This plate joins a soldering iron and a wire feeder to the carriage of a small vertical ball guide. We need 500 a year. Datum: carriage face z = 0, front positive; x = 0 on the rail; y up.
- Carriage: four M3 threads at x ±7.5, y 8.5 and −7.5.
- Iron's mount plate, 32 × 70, lies flat at z = 7: M3 screws at (−12.5, 31) and (12.5, −31), 3 mm dowels at (12.5, 31) and (−12.5, −31).
- Feeder wall at x = −18.5, 0.8 kg: M3 at y −25.5 and 31.5, 3 mm dowels at y −17 and 23, all at z = −4.
- Hardened 4 mm stop pin at (0, −31), reaching back to z = −13.2; 150 N.
- Spring anchor, M3, from the right at y −13, with lighter settings at −19 and −25.
- Fixed base behind: x ±13, from z = −9 back. Rail: y −22 to 28.

The plate has to hold two units square to each other, so all their dowels sit in one piece of aluminium 6061-T6, milled from flat bar and anodised. It fills the 7 mm between carriage and mount plate. The carriage screws sink 3.5 mm, so their 3 mm heads stay below the face that the mount plate lies on.

A ledge, 3.5 mm thick and 10 mm deep, turns back along the left edge to meet the feeder's wall. It leaves 2 mm to the fixed base. The feeder's screws lie 3.5 mm past each end of the rail, so a key reaches them from the right with the slide down.

The stop pin is pressed into a hole through the full 7 mm, which supports it against 150 N at its far end. The three spring holes are tapped 9 mm deep from the right edge, in the middle of the thickness.

The part in build123d (millimetres):

```python
"""Slide plate."""

from build123d import *

PITCH = {2: 0.4, 2.5: 0.45, 3: 0.5, 4: 0.7, 6: 1}
CLEARANCE = {2: 2.2, 2.5: 2.9, 3: 3.4, 4: 4.5, 6: 6.6}
COUNTERBORE = {3: 6.4, 4: 8, 6: 11}
LEAD = 0.3
REAM_UNDER = 0.02
TONGUE_Y = 42
MOUNT_Y = 14
MOUNT_W = 32
MOUNT_L = 70
MOUNT_T = 5
MOUNT_CORNER = 2
MOUNT_SCREWS = [(-12.5, 31), (12.5, -31)]
MOUNT_PINS = [(-x, y) for x, y in MOUNT_SCREWS]
PIN_D = 3
STROKE = 5
RAIL_AT = 3
GUIDE_H = 10
CARRIAGE_GRID = (15, 16)
CARRIAGE_AT = RAIL_AT - STROKE / 2
RAIL_SEAT = 6
SLIDE_T, SLIDE_SUNK = TONGUE_Y - RAIL_SEAT - GUIDE_H - MOUNT_T - MOUNT_Y, 3.5
LEDGE_T, LEDGE_H = 3.5, 10  # ledge that carries the feeder
FEEDER_SCREWS, FEEDER_PINS, LEDGE_HOLE_H = (-25.5, 31.5), (-17, 23), 4  # a key reaches each screw past an end of the rail
STOP_D = 4
STOP_AT = -31
LOWER_POST = -13
POST_HOLES, POST_TAPPED = [LOWER_POST - 6 * k for k in range(3)], 9  # each lower hole takes 0.6 N off the tip
WIRE_X = -57
CHASSIS_X = (-13.5, 38.5)
DOWN = (0, 0, -1)
LEFT = (-1, 0, 0)
RIGHT = (1, 0, 0)
STANDING = (Align.CENTER, Align.CENTER, Align.MIN)
CUT = Mode.SUBTRACT


def grid(size, middle=(0, 0)):
    return [(middle[0] + i * size[0] / 2, middle[1] + j * size[1] / 2) for i in (-1, 1) for j in (-1, 1)]


def about(middle, width):
    return middle - width / 2, middle + width / 2


def block(x, y, z, mode=Mode.ADD):
    """A box between two values on each axis."""
    with Locations((x[0], y[0], z[0])):
        Box(x[1] - x[0], y[1] - y[0], z[1] - z[0], align=Align.MIN, mode=mode)


def boss(at, way, d, length, mode=Mode.ADD):
    with Locations(Plane(at, z_dir=way)):
        Cylinder(d / 2, length, align=STANDING, mode=mode)


def cone(at, way, d0, d1, length, mode=Mode.ADD):
    with Locations(Plane(at, z_dir=way)):
        Cone(d0 / 2, d1 / 2, length, align=STANDING, mode=mode)


def hole(at, way, d, depth, lead=0):
    boss(at, way, d, depth, CUT)
    if lead:
        cone(at, way, d + 2 * lead, d, lead, CUT)


def tapped(at, way, m, depth):
    """A blind thread, with its core hole two pitches deeper."""
    hole(at, way, m, depth)
    hole(at, way, m - PITCH[m], depth + 2 * PITCH[m])


def counterbored(at, way, m, depth, sunk):
    hole(at, way, CLEARANCE[m], depth)
    hole(at, way, COUNTERBORE[m], sunk)


LEDGE_X = WIRE_X + CHASSIS_X[1]

with BuildPart() as p:
    block((LEDGE_X, MOUNT_W / 2), about(0, MOUNT_L), (0, SLIDE_T))
    chamfer(p.edges().filter_by(Axis.Z).group_by(Axis.X)[-1], MOUNT_CORNER)
    block((LEDGE_X, LEDGE_X + LEDGE_T), about(0, MOUNT_L), (-LEDGE_H, 0))
    for x, y in grid(CARRIAGE_GRID, (0, CARRIAGE_AT)):
        counterbored((x, y, SLIDE_T), DOWN, 3, SLIDE_T, SLIDE_SUNK)
    for x, y in MOUNT_SCREWS:
        hole((x, y, SLIDE_T), DOWN, 3, SLIDE_T)
    for x, y in MOUNT_PINS:
        hole((x, y, SLIDE_T), DOWN, PIN_D - REAM_UNDER, SLIDE_T, LEAD)
    hole((0, STOP_AT, SLIDE_T), DOWN, STOP_D - REAM_UNDER, SLIDE_T, LEAD)
    for y in FEEDER_SCREWS:
        hole((LEDGE_X, y, -LEDGE_HOLE_H), RIGHT, CLEARANCE[3], LEDGE_T)
    for y in FEEDER_PINS:
        hole((LEDGE_X, y, -LEDGE_HOLE_H), RIGHT, PIN_D - REAM_UNDER, LEDGE_T, LEAD)
    for y in POST_HOLES:
        tapped((MOUNT_W / 2, y, SLIDE_T / 2), LEFT, 3, POST_TAPPED)

result = p.part
```
